This part closes the grease room of a hoist's three-stage gear train and carries the outer ends of two shafts. Places are (back, up) in mm from the motor's axis; depths run from the part's joint face.

- Housing rim: 4.5 wide, with 12 mm bosses for the threads and dowels, round a room that wraps circles of radius 26 at (0, 0), 34 at (30.3, 21.2), 33 at (72.3, 21.7) and 36 at (75.1, −24). A gasket lies between.
- M5 threads in the rim: (−35, 0), (2.7, 54.2), (104.5, 48.7), (114.1, −46.5), (21, −48.5).
- 5 mm dowels, standing 12.1 past the joint face: (−24, −24), (118.4, −16.4).
- Bearing 6000 at (30.3, 21.2), depth 37.6 to 45.6, up to 1.2 kN.
- Bearing 6201 at (72.3, 21.7), depth 37.6 to 47.6, up to 1.8 kN.
- Gears reach a depth of 36.1.
- It must come off by hand.
- 4,000 a year.

The brief asks for a grease-tight lid that also locates two gear shafts. Die-cast A380 gives this deep shell with 3 mm walls, drafted by 1.3° so that it leaves the die.

The floor lies 37.6 mm deep, 1.5 mm beyond the gears. Only two cups go deeper, for the bearings. Their seats are cut in one set-up with the joint face and dowel holes, because the gears' centre distances depend on all of them.

The seats are 0.012 mm wider than the bearings, so the case slides off by hand and no fitting force passes through the balls. They are also 0.3 mm deeper than the bearings, so the case does not clamp the shafts endways. The dowels enter 12.1 mm before the case is home and the wider bearing only 10 mm before, so the case is already in line when it meets the bearings.

The larger seat bears 1,800 / (32 × 10) = 5.6 N/mm². A 6 mm flange takes the five screws.

The part in build123d (millimetres):

```python
"""Gear case. y runs back and z up; the motor's axis lies at y = -56, z = 0, the joint face at x = -47.4, and depths run from there toward -x."""

from functools import cache
from math import acos, atan2, copysign, cos, degrees, hypot, pi, radians, sin, sqrt, tan
from build123d import *

def polar(radius, angle, centre=(0, 0)):
    return (centre[0] + radius * cos(radians(angle)), centre[1] + radius * sin(radians(angle)))


def heading(a, b):
    return degrees(atan2(b[1] - a[1], b[0] - a[0]))


def apart(a, b):
    return hypot(b[0] - a[0], b[1] - a[1])


BEARING_H7 = 0.012
SLIP = 0.02
LEAD_IN = 0.5
CLEAR = {3: 3.4, 4: 4.5, 5: 5.5}
STOCK = 0.5
CAST_R = 1.5
CORE_DRAFT = 1.3
BOSS_DRAFT = 3
WIRE = 4
PITCH = 12
POCKETS = 5
PITCH_R = hypot(PITCH / sin(pi / 2 / POCKETS), WIRE / cos(pi / 2 / POCKETS)) / 2
FLAT_R, UPRIGHT_R = (sqrt(PITCH_R ** 2 - (span / 2) ** 2) for span in (PITCH + WIRE, PITCH - WIRE))
WHEEL = (UPRIGHT_R, -24)
STAGES = [(1, 14, 60, 0.3), (1.5, 18, 38, 0), (1.5, 19, 42, 0)]
CENTRES = [m * (a + b) / 2 for m, a, b, _ in STAGES]
MOTOR = (-56, 0)
SECOND = polar(CENTRES[0], 35, MOTOR)
THIRD = polar(CENTRES[1], heading(SECOND, WHEEL) + degrees(acos((CENTRES[1] ** 2 + apart(SECOND, WHEEL) ** 2 - CENTRES[2] ** 2) / (2 * CENTRES[1] * apart(SECOND, WHEEL)))), SECOND)
GEAR_ROOM = [(MOTOR, 26), (WHEEL, 36), (THIRD, 33), (SECOND, 34)]
RIM_X, RIM_W, CASE_GASKET, CASE_FLANGE, CASE_END, CASE_WALL = -47, 4.5, 0.5, 6, -85, 3
CASE_X = RIM_X - 0.8 * CASE_GASKET
END_FLOAT = 0.3
CASE_SCREWS = [polar(35, 180, MOTOR), polar(43, 130, SECOND), polar(42, 40, THIRD), polar(45, -30, WHEEL), (-35, -48.5)]
CASE_DOWELS = [polar(34, 225, MOTOR), polar(44, 10, WHEEL)]
BEARINGS = {"6203": (17, 40, 12, 24.4), "6202": (15, 35, 11, 21.4), "6201": (12, 32, 10, 18.4), "6000": (10, 26, 8, 15.1)}  # ISO 15: bore, outside, width; inner ring
BORES = {size: sizes[1] + BEARING_H7 for size, sizes in BEARINGS.items()}  # outer rings slide in, so that no fitting force passes through the balls
DOWEL_D = 5
CUT = Mode.SUBTRACT


def axial(centre=(0, 0), x=0):
    """A plane across the shafts, whose normal is +x."""
    return Plane((x, *centre), x_dir=(0, 1, 0), z_dir=(1, 0, 0))


def turned(profile, at=Plane.XY, mode=Mode.ADD):
    """Revolves (radius, height) corners about the normal of one plane or several. A pair of points is an arc through the first; a third number rounds that corner."""
    with BuildSketch() as half:
        with BuildLine():
            here = profile[0][:2]
            for step in [*profile[1:], profile[0]]:
                if isinstance(step[0], tuple):
                    ThreePointArc(here, *step[:2])
                    here = step[1]
                else:
                    Line(here, step[:2])
                    here = step[:2]
        make_face()
        for corner in profile:
            if len(corner) > 2:
                fillet(half.vertices().sort_by_distance(corner[1] if isinstance(corner[0], tuple) else corner[:2])[0], corner[2])
    solid = revolve(Plane.XZ * half.sketch, Axis.Z, mode=Mode.PRIVATE).solid()
    add([solid.moved(plane.location) for plane in (at if isinstance(at, list) else [at])], mode=mode)


def boss(d, start, end, at=Plane.XY, draft=0, mode=Mode.ADD):
    """A round of diameter d at start, which widens toward end by the draft."""
    turned([(0, start), (d / 2, start), (d / 2 + abs(end - start) * tan(radians(draft)), end), (0, end)], at, mode)


def bore(d, start, end, at=Plane.XY, draft=0):
    boss(d, start, end, at, draft, CUT)


def seat(d, start, end, at=Plane.XY, lead=LEAD_IN):
    """A bore with a lead-in at its start."""
    turned([(0, start), (d / 2 + lead, start), (d / 2, start + copysign(lead, end - start)), (d / 2, end), (0, end)], at, CUT)


def prism(outline, start, end, at=Plane.XY, mode=Mode.ADD):
    extrude(at.offset(start) * outline, end - start, dir=at.z_dir, mode=mode)


def drafted(outline, start, end, angle, at=Plane.XY, mode=Mode.ADD, edge=0):
    """Prisms that widen toward end by the angle, with their edge at start rounded."""
    foot, forms = Plane(at.offset(start).origin, z_dir=at.z_dir * copysign(1, end - start)), []
    for face in outline.faces():
        with BuildPart() as form:
            prism(face, start, end, at)
            if angle:
                draft(form.faces().filter_by(at, reverse=True), foot, -angle)
            if edge:
                fillet(form.edges().group_by(Axis(foot.origin, foot.z_dir))[0], edge)
        forms.append(form.part)
    add(forms, mode=mode)


def disc(d, centre=(0, 0)):
    with BuildSketch() as outline:
        with Locations(centre):
            Circle(d / 2)
    return outline.sketch


def blended(shapes, radius):
    """Shapes that are drawn too large by a radius, joined with fillets of that radius."""
    with BuildSketch() as outline:
        add(shapes)
        offset(amount=-radius)
    return outline.sketch


def belted(circles, more=0):
    """The outline of a band round (centre, radius) circles, listed anticlockwise."""
    pairs = list(zip(circles, circles[1:] + circles[:1]))
    outward = [heading(a, b) - degrees(acos((ra - rb) / apart(a, b))) for (a, ra), (b, rb) in pairs]
    with BuildSketch() as outline:
        with BuildLine():
            for k, ((a, ra), (b, rb)) in enumerate(pairs):
                wrap = (outward[k] - outward[k - 1]) % 360
                ThreePointArc(*(polar(ra + more, outward[k] - wrap * part, a) for part in (1, 0.5, 0)))
                Line(polar(ra + more, outward[k], a), polar(rb + more, outward[k], b))
        make_face()
    return outline.sketch


def gear_rim_shapes(more):
    return [belted(GEAR_ROOM, RIM_W + more), *[disc(12 + 2 * more, at) for at in CASE_SCREWS + CASE_DOWELS]]


def cored_seat(size, mouth, floor, at, relief=1.5, stock=STOCK):
    """A bearing's seat as cast, with a relief behind it that clears the inner ring."""
    r, s, slope = BEARINGS[size][1] / 2 - stock, copysign(1, floor - mouth), tan(radians(BOSS_DRAFT))
    shoulder, end = floor - s * stock, floor + s * relief
    turned([(0, mouth), (r + 0.2, mouth), (r + 0.2 - abs(floor - mouth) * slope, shoulder, 0.5), (r - 1.5, shoulder), (r - 1.5 - (relief + stock) * slope, end, 0.9), (0, end)], at, CUT)


def case_flange(less=0):
    return blended(gear_rim_shapes(3 - less), 3)


CASE_SEATS = [(size, CASE_END - BEARINGS[size][2] - END_FLOAT, at) for size, at in (("6000", SECOND), ("6201", THIRD))]


@cache
def case_casting():
    back = CASE_END - CASE_WALL
    with BuildPart() as casting:
        drafted(case_flange(0.35), CASE_X - CASE_FLANGE, CASE_X + STOCK, BOSS_DRAFT, axial())
        drafted(belted(GEAR_ROOM, CASE_WALL - 1), back, CASE_X - CASE_FLANGE, CORE_DRAFT, axial(), edge=CASE_WALL + CAST_R)
        for size, floor, at in CASE_SEATS:
            r, top = BEARINGS[size][1] / 2 + 3.5, floor - 1 - CASE_WALL
            turned([(0, back), (r + 0.6, back), (r, top, 2), (0, top)], axial(at))
        lands = [face for x in (back, CASE_X - CASE_FLANGE) for face in casting.faces().filter_by(Plane.YZ).filter_by_position(Axis.X, x - 0.01, x + 0.01)]
        fillet([edge for face in lands for wire in face.inner_wires() for edge in wire.edges()], 1)
        drafted(belted(GEAR_ROOM, -0.9), CASE_END, CASE_X + STOCK, CORE_DRAFT, axial(), CUT, CAST_R)
        for size, floor, at in CASE_SEATS:
            cored_seat(size, CASE_END, floor, axial(at), 1)
    return casting.part


with BuildPart() as case:
    add(case_casting())
    split(bisect_by=axial(x=CASE_X), keep=Keep.BOTTOM)
    for size, floor, at in CASE_SEATS:
        seat(BORES[size], CASE_END, floor, axial(at))
    bore(CLEAR[5], CASE_X, CASE_X - CASE_FLANGE, [axial(at) for at in CASE_SCREWS])
    bore(DOWEL_D + SLIP, CASE_X, CASE_X - CASE_FLANGE, [axial(at) for at in CASE_DOWELS])

result = case.part
```
